A car port's 14.0 mm collar, lying from 5.3 to 7.75 mm above the mouth, is locked in this body by six 3.175 mm balls, which a sleeve's 19.6 mm bore presses inward; they must hold 385 N and stay in place when no port is there. From the mouth up, a 1 mm wire ring that retains the sleeve sits at 1.4, the sleeve's shoulder must be stopped at 8.8 under 150 N, its spring, 21.0 mm inside, pushes up at 15.2 within the sleeve's 23.8 mm upper bore, and the upper body brings a 16.4 mm pilot from 8.0, a male M18x1 from 9.6 to 14.7 and a shoulder at 16.0, tightened with 15 N m. We need 20,000 a year.

C360 brass, turned from bar, index-drilled for the balls and nickel plated. The socket is 14.2 mm, a slip fit on the collar, and the barrel is 19.5 mm, so the sleeve slides on it with 0.1 mm of play.

The ball holes lie 4.34 mm above the mouth, where each ball bears on the collar's rear edge. They are drilled 3.3 mm to just short of the socket, then 2.8 mm through. The lip this leaves, 0.25 mm at its thinnest, keeps a ball from dropping in.

Above the barrel the body grows to 20.6 mm. Its lower edge stops the sleeve, and the spring still passes over it. A 23.6 mm flange backs the spring and guides the sleeve's upper end.

At the thread relief the wall is 18.2 mm inside 20.6 mm, or 73 mm², and the port's 385 N pulls it with 5 MPa. Tightening loads only the wall above, between thread and shoulder: 15 / (0.2 x 0.018) = 4,200 N on 79 mm², or 53 MPa.

The part in FreeCAD (millimetres):

```python
"""Lower body."""

from math import radians, sqrt, tan

import FreeCAD as App
import Part
from FreeCAD import Vector

IN = 25.4
PLAY = 0.1
EDGE = 0.3
PORT_COLLAR_D = 14
PORT_NOSE_L = 4.75
PORT_COLLAR_TO = 7.2
PORT_TIP_Z = 12.5
THREAD_D = 18
RELIEF_W = 1.3
RELIEF_BORE = 18.2
SOCKET_D, SOCKET_L, MOUTH_EDGE = PORT_COLLAR_D + 2 * PLAY, PORT_TIP_Z - PORT_NOSE_L, 0.5
PILOT_BORE, PILOT_TO = 16.5, 9.3
BARREL_D, NUT_D, FLANGE_D = 19.5, 20.6, 23.6
NUT_Z, FLANGE_Z, LOWER_H = 8.8, 15.2, 16
BALLS, BALL_D, BALL_HOLE_D = 6, IN / 8, 3.3
BALL_X = (BARREL_D + PLAY - BALL_D) / 2
BALL_BEHIND = sqrt(BALL_D ** 2 - (2 * BALL_X - PORT_COLLAR_D) ** 2) / 2  # from the collar's edge to their centres
BALL_Z = PORT_TIP_Z - PORT_COLLAR_TO - BALL_BEHIND + (BALL_HOLE_D - BALL_D) / 2
LIP_D, LIP_X, DRILL_POINT = 2.8, SOCKET_D / 2 + 0.25, 118  # each hole narrows to a lip that keeps its ball
RING_WIRE = 1
RING_Z = 1.4


def step(d, z0, z1):
    """A plain diameter, or a bore, from z0 to z1."""
    return Part.makeCylinder(d / 2, z1 - z0, Vector(0, 0, z0))


def point(d, angle=DRILL_POINT):
    """Length of a drill's point."""
    return d / 2 / tan(radians(angle / 2))


def rim(shape, d, z):
    """The circular edges of diameter d at height z."""
    return [
        e for e in shape.Edges
        if isinstance(e.Curve, Part.Circle)
        and abs(e.Curve.Radius - d / 2) < 1e-4
        and abs(e.Curve.Center.z - z) < 1e-4
    ]


X = Vector(1, 0, 0)
seat_x = LIP_X + point(BALL_HOLE_D - LIP_D)
ball_hole = Part.makeCylinder(
    LIP_D / 2, LIP_X - SOCKET_D / 4, Vector(SOCKET_D / 4, 0, BALL_Z), X
).multiFuse([
    Part.makeCone(LIP_D / 2, BALL_HOLE_D / 2, seat_x - LIP_X, Vector(LIP_X, 0, BALL_Z), X),
    Part.makeCylinder(BALL_HOLE_D / 2, BARREL_D - seat_x, Vector(seat_x, 0, BALL_Z), X),
])
ring_groove = Part.makeTorus(BARREL_D / 2, RING_WIRE / 2, Vector(0, 0, RING_Z))

body = step(BARREL_D, 0, NUT_Z).multiFuse([
    step(NUT_D, NUT_Z, FLANGE_Z),
    step(FLANGE_D, FLANGE_Z, LOWER_H),
]).removeSplitter()
body = body.makeChamfer(EDGE, rim(body, BARREL_D, 0) + rim(body, FLANGE_D, LOWER_H))
for bore in (
    step(SOCKET_D, 0, LOWER_H),
    step(PILOT_BORE, SOCKET_L, PILOT_TO),
    step(THREAD_D, PILOT_TO, LOWER_H),
    step(RELIEF_BORE, PILOT_TO, PILOT_TO + RELIEF_W),
):
    body = body.cut(bore)
body = body.makeChamfer(MOUTH_EDGE, rim(body, SOCKET_D, 0))
body = body.cut(ring_groove)
for i in range(BALLS):
    body = body.cut(ball_hole.rotated(Vector(0, 0, 0), Vector(0, 0, 1), i * 360 / BALLS))

result = body.removeSplitter()
Part.show(result)
```
